The deck of a camera dolly joins four bogies to all they carry: 480 N, and a 70 N m side moment at the column. From its centre (x across, y along) it takes 14 mm kingpins with 19 x 4 mm heads at (±180, ±250), with bogie screws 50 mm before and behind them, tightened from above; three M6 column screws at 30, 150 and 270° on a 39 mm radius round (-29, 0); housing screws M5 at x -60 and 30, y ±88; battery screws M4 at x ±165, y 159 and 287; drive bracket screws M6 at x -130, y 65 and 105; cover screws M4 at x -90 and 120, y ±146; a 14 mm drive spring that presses up from below at (-147, -60), in a seat 3 mm deep; cable clip screws M4 at (20, -154.5) from above and (-100, -10) from below; the track sensor's 4 mm lead, which passes between deck and cover rim at x 5; and 16 mm sockets for a 2 mm panel at x -70, -20, 30 and 80, y -122. Boards, radio, sensors and battery reach x -221, y -321 and 328; the first three bring their own hole plans. Hands grip its edges; 60 a year.

Everything bolts to one flat plate, so I mill it from 12 mm 6061 and anodise it black. With the whole 480 N at mid-span between kingpins, the stress is 480 x 500 / 4 over 450 x 12² / 6, about 6 MPa, and the sag 0.3 mm. The thickness also gives the blind threads underneath 7.5 mm of depth, so board and cover screws don't show on top.

The outline is 670 x 450 mm, just past the battery and the sensors. Kingpin holes are reamed, with 20 mm recesses 5 mm deep that sink the heads by 1 mm. Beside each, two 12 mm holes let a key reach the bogie screws. The sockets can't clamp 12 mm, so 22 mm recesses from below leave 2 mm there. Two pockets underneath, 240 x 120 x 6 mm, save 0.9 kg near the ends, where bending is low. A 0.5 mm chamfer breaks the outline and the open holes for the hands.

The model, in CadQuery:

```python
"""Deck."""

from math import cos, radians, sin
import cadquery as cq

PITCH = {3: 0.5, 4: 0.7}
CLEAR = {5: 5.5, 6: 6.6}
SINK = {5: 11.6, 6: 13.8}  # for ISO 10642 heads
EDGE = 0.5  # lead-ins, and broken edges of plates
GAUGE = 360
DECK_W = 450
DECK_L = 670
DECK_T = 12
DECK_R = 20
DECK_POCKET, DECK_POCKET_DEPTH, DECK_POCKET_Y = (240, 120, 12), 6, 228  # underneath, at both ends
WHEELBASE = 500
BOGIE_SCREW_Y = 50  # before and behind each kingpin, under access holes in the deck
SOCKET_XS, SOCKET_Y, PANEL_T = (-70, -20, 30, 80), -122, 2
TRACK_SENSOR_Y, END_SENSOR_X, SENSOR_SCREW = -305, -205, 10
LEAD_GROOVE_AT, LEAD_GROOVE, LEAD_GROOVE_DEPTH, LEAD_CLIP_X = (5, -138), (52, 8), 5, -100  # the two sensors' ways into the box
RADIO_AT = (-2, -215)
RADIO_SCREWS = [(-33, -37.5), (33, 37.5)]
CLIP_AT = (20, -165)  # behind the radio
ARM_X = -153
ARM_T = 12
ARM_PIVOT = 85
ARM_TAIL = -60
BRACKET_X, BRACKET_T, BRACKET_SCREW = -138, 16, 20
SPRING_D = 14
SPRING_POCKET = 3
BOX_X = 15
BOX_W = 266
BOX_SCREWS = [(x, y * (BOX_W / 2 + 13)) for x in (-105, 105) for y in (-1, 1)]
BOARD_EDGE = 5
CONTROLLER_SIZE, CONTROLLER_AT = (96, 170), (80, 0)
DRIVER_SIZE, DRIVER_ATS = (80, 64), [(-45, -78), (-45, 78)]
BATTERY_Y = 223
BATTERY_L = 308
END_SCREW_Y = 64
BATTERY_FOOT_HOLE = 11
COLUMN_X = -29
HOUSING_X = 30
HOUSING_SCREWS = [(x, y) for x in (-90, 0) for y in (-88, 88)]
PILLAR_R = 39
PILLARS = (30, 150, 270)
P_CLIP_NYLON_HX = {4: 10, 5: 10.5}  # for each cable's diameter: from its axis to the screw


def polar(r, angle):
    return r * cos(radians(angle)), r * sin(radians(angle))


def board_holes(size):
    return [(x * (size[0] / 2 - BOARD_EDGE), y * (size[1] / 2 - BOARD_EDGE)) for x in (-1, 1) for y in (-1, 1)]


def tapped(part, m, depth, points):
    """Blind tapped holes: the thread's diameter and depth, then the drill's."""
    return (
        part.pushPoints(points).circle(m / 2).cutBlind(depth)
        .pushPoints(points).circle((m - PITCH[m]) / 2).cutBlind(depth + 2 * PITCH[m])
    )


KINGPINS = [(x * GAUGE / 2, y * WHEELBASE / 2) for y in (-1, 1) for x in (-1, 1)]
BOARDS_IN_BOX = [(CONTROLLER_AT, CONTROLLER_SIZE), *[(at, DRIVER_SIZE) for at in DRIVER_ATS]]
ACCESS = [(x, y + s * BOGIE_SCREW_Y) for x, y in KINGPINS for s in (-1, 1)]
SOCKETS = [(x, SOCKET_Y) for x in SOCKET_XS]
PILLAR_SCREWS = [(COLUMN_X + x, y) for x, y in (polar(PILLAR_R, angle) for angle in PILLARS)]
BATTERY_SCREWS = [(x * (BATTERY_L / 2 + BATTERY_FOOT_HOLE), BATTERY_Y + y * END_SCREW_Y) for x in (-1, 1) for y in (-1, 1)]

top = cq.Workplane("XY")
underside = cq.Workplane("XY", origin=(0, 0, -DECK_T))

# blank, with the pockets and the lead groove underneath
pocket = (
    cq.Workplane("XY", origin=(0, 0, -DECK_T))
    .box(DECK_POCKET[0], DECK_POCKET[1], DECK_POCKET_DEPTH, centered=(True, True, False))
    .edges("|Z").fillet(DECK_POCKET[2])
)
deck = (
    cq.Workplane("XY")
    .rect(DECK_W, DECK_L).extrude(-DECK_T)
    .edges("|Z").fillet(DECK_R)
    .cut(pocket.translate((0, -DECK_POCKET_Y, 0)))
    .cut(pocket.translate((0, DECK_POCKET_Y, 0)))
    .copyWorkplane(underside)
    .pushPoints([LEAD_GROOVE_AT]).slot2D(*LEAD_GROOVE, 90).cutBlind(LEAD_GROOVE_DEPTH)
)

# kingpins and access: a finger reaches into these, so their mouths are chamfered like the outline
deck = (
    deck.copyWorkplane(top)
    .pushPoints(KINGPINS).cboreHole(14, 20, 5)
    .pushPoints(ACCESS).hole(12)
    .faces("<Z or >Z").edges().chamfer(EDGE)
)

# through holes
deck = (
    deck.copyWorkplane(top)
    # spare
    .pushPoints([(-133, -227), (-150, -262), (160, 0)]).cskHole(4.2, 5, 90)
    # track sensor
    .pushPoints([(0, TRACK_SENSOR_Y + s * SENSOR_SCREW) for s in (-1, 1)]).cskHole(CLEAR[5], SINK[5], 90)
    # radio
    .pushPoints([(RADIO_AT[0] + x, RADIO_AT[1] + y) for x, y in RADIO_SCREWS]).hole(3)
    # clip
    .pushPoints([(CLIP_AT[0], CLIP_AT[1] + P_CLIP_NYLON_HX[5])]).hole(4)
    # housing
    .pushPoints([(HOUSING_X + x, y) for x, y in HOUSING_SCREWS]).hole(5)
    # battery
    .pushPoints(BATTERY_SCREWS).hole(4)
    # bracket
    .pushPoints([(BRACKET_X + BRACKET_T / 2, ARM_PIVOT + s * BRACKET_SCREW) for s in (-1, 1)]).cskHole(CLEAR[6], SINK[6], 90)
    # sockets
    .pushPoints(SOCKETS).hole(16.2)  # GX16 panel holes
    # pillars
    .pushPoints(PILLAR_SCREWS).hole(CLEAR[6])
)

# recesses of the sockets and the spring's pocket, from underneath
deck = (
    deck.copyWorkplane(underside)
    .pushPoints(SOCKETS).circle(22 / 2).cutBlind(DECK_T - PANEL_T)
    .pushPoints([(ARM_X + ARM_T / 2, ARM_TAIL)]).circle((SPRING_D + 1) / 2).cutBlind(SPRING_POCKET)
)

# blind tapped holes underneath: box, boards, end sensor, lead clip
deck = tapped(deck, 4, 7.5, [(BOX_X + x, y) for x, y in BOX_SCREWS])
deck = tapped(deck, 3, 7.5, [(x + u, y + v) for (x, y), size in BOARDS_IN_BOX for u, v in board_holes(size)])
deck = tapped(deck, 4, 7.5, [(END_SENSOR_X + s * SENSOR_SCREW, 0) for s in (-1, 1)])
deck = tapped(deck, 4, 7.5, [(LEAD_CLIP_X, -P_CLIP_NYLON_HX[4])])

result = deck
```
